Until a stick-on plate cover is used, this backing keeps the adhesive of its main panel clean; a gloved user then strips it off and throws it away. Measured from the sheet's centre, the film above is 81 mm wide and folds along lines 61 mm out at both ends, between notch tips 35 mm either side of the centreline. The notches open to the long edges between 56 and 61.5 mm out. Adhesive ends 60.5 mm out and starts again at 63 mm, with 0.3 mm of register error; separate grip strips cover everything beyond this part. Knives that slit the film from above must stop on it without cutting through. Peeling starts at about 0.9 N, and when an end of the film is folded back the user must find an edge to catch. The yearly need is 500,000.

Catching the edge is the hard part, so the liner runs 1.5 mm past each fold line, to 62.5 mm from the centre. That lip lies in the adhesive-free lane and stands free when the film folds away. It stops 0.5 mm short of the next adhesive, or 0.2 mm at the worst register; a lip much longer would be glued down.

The material is PET with a silicone release coat, 0.05 mm thick. Strength doesn't set the thickness: 0.9 N over the 70 mm between notch tips is 0.9/(70 x 0.05) = 0.26 MPa. It is there to stop the knives, which need an even gauge, and PET sheds no fibres.

The piece is 125 x 81 mm and has the film's own notches and edges, because one die stroke cuts both together. All the panel's adhesive is therefore covered, with no piece to align by hand.

CAD program (build123d, mm):

```python
"""Centre liner."""

from build123d import *

PANEL_L = 122
WIDTH = 81
TAB_L = 10
CORNER_R = 0.5
NOTCH_DEPTH = 5.5
NOTCH_SLOPE = 5  # run of the side that chamfers the panel
NOTCH_LEAN = 0.5  # run of the side along the tab
LINER_T = 0.05  # silicone-coated PET
LIP = 1.5  # the liner is split this far out on each tab, so that folding the tab bares a lip to peel it by
TAB_X = PANEL_L / 2
SPLIT_X = TAB_X + LIP
END_X = TAB_X + TAB_L
EDGE_Y = WIDTH / 2
NOTCH_Y = EDGE_Y - NOTCH_DEPTH


def sheet():
    """Panel, tabs and notches: one outline, cut through all layers together."""
    with BuildSketch() as outline:
        Polygon((0, 0), (END_X, 0), (END_X, EDGE_Y), (TAB_X + NOTCH_LEAN, EDGE_Y), (TAB_X, NOTCH_Y),
                (TAB_X - NOTCH_SLOPE, EDGE_Y), (0, EDGE_Y), align=None)
        mirror(about=Plane.YZ)
        mirror(about=Plane.XZ)
        rows = outline.vertices().group_by(Axis.Y)
        fillet(rows[0] + rows[-1], CORNER_R)
    return outline.sketch


# Covers the panel's adhesive and backs the flaps and both perforations; its lips lie loose under the dry lanes
with BuildPart() as liner:
    with BuildSketch():
        add(sheet())
        Rectangle(2 * SPLIT_X, WIDTH, mode=Mode.INTERSECT)
    extrude(amount=LINER_T)

result = liner.part
```
